Folding propeller blades on a drone swing on their pivots, and a washer above and below each blade root keeps metal off carbon. There are 16 per aircraft: 1,920 a year.

Centre everything on the pivot.

- Bush through the blade: 11.96 mm outside.
- Blade root: 34 mm across, flat, 8 mm thick.
- Hub below and plate above: aluminium, with round ends of 15 mm radius. They stand 10.2 mm apart, so each washer has 1.1 mm of room.
- A rubber ring in the plate, 26 mm outside, presses on the upper washer to give a little friction.

The blade swings up to 144° by hand or by its own pull. Its outward pull goes into the bush; the washers carry the lift, up to 185 N. That lift acts about 0.45 m out from the pivot, so they also hold the root against up to 83 N m of tipping. No lubrication, and it gets wet.

Slow sliding, ungreased and in the wet, suits acetal: it runs without grease and hardly swells in water.

A 1 mm sheet fills the 1.1 mm of room and leaves 0.2 mm of play over both washers, so the blade swings without being clamped. The bore is 12.3 mm, which turns freely on the bush.

Outside it measures 32 mm. That is 1 mm inside the root's edge all round, and it gives the 26 mm rubber ring a full, smooth track. It also reaches past the hub's 15 mm end radius, so the root can't touch the aluminium edge. Lift presses the upper washer on the plate. On the 380 mm² or so that the plate backs beside the rubber ring's groove, 185 N alone is only 0.5 MPa. The tipping counts for far more. It presses the outboard half of the upper washer and the inboard half of the lower one, with their middles some 14 mm apart: 83 N m / 14 mm is 5.9 kN, and on half of the 380 mm² that is 31 MPa. Acetal yields at about 65 MPa, so spread like that it would hold. But 31 MPa squeezes 1 mm of acetal by only 0.01 mm, far less than the play. So the root tilts and bears near the washers' edges, some 25 mm apart: 83 N m / 25 mm is 3.3 kN, which even at yield takes about 50 mm² of the 190 mm² there. Under the full tipping the edge yields and beds in by some hundredths of a millimetre, until that much of it bears. The blade's outward pull takes off part of the tipping, but how much is not known. The washer still holds the root, but the play grows: measure it again after the first flights at full thrust.

Being flat and round, it is cut by laser from sheet, and upper and lower washers are the same piece.

The part in CadQuery (millimetres):

```python
"""Blade washer."""

import cadquery as cq

BLADE_WASHER_D = 32
BLADE_WASHER_BORE = 12.3
BLADE_WASHER_T = 1

bore = BLADE_WASHER_BORE
d = BLADE_WASHER_D
length = BLADE_WASHER_T

result = cq.Workplane("XY").circle(d / 2).circle(bore / 2).extrude(length)
```
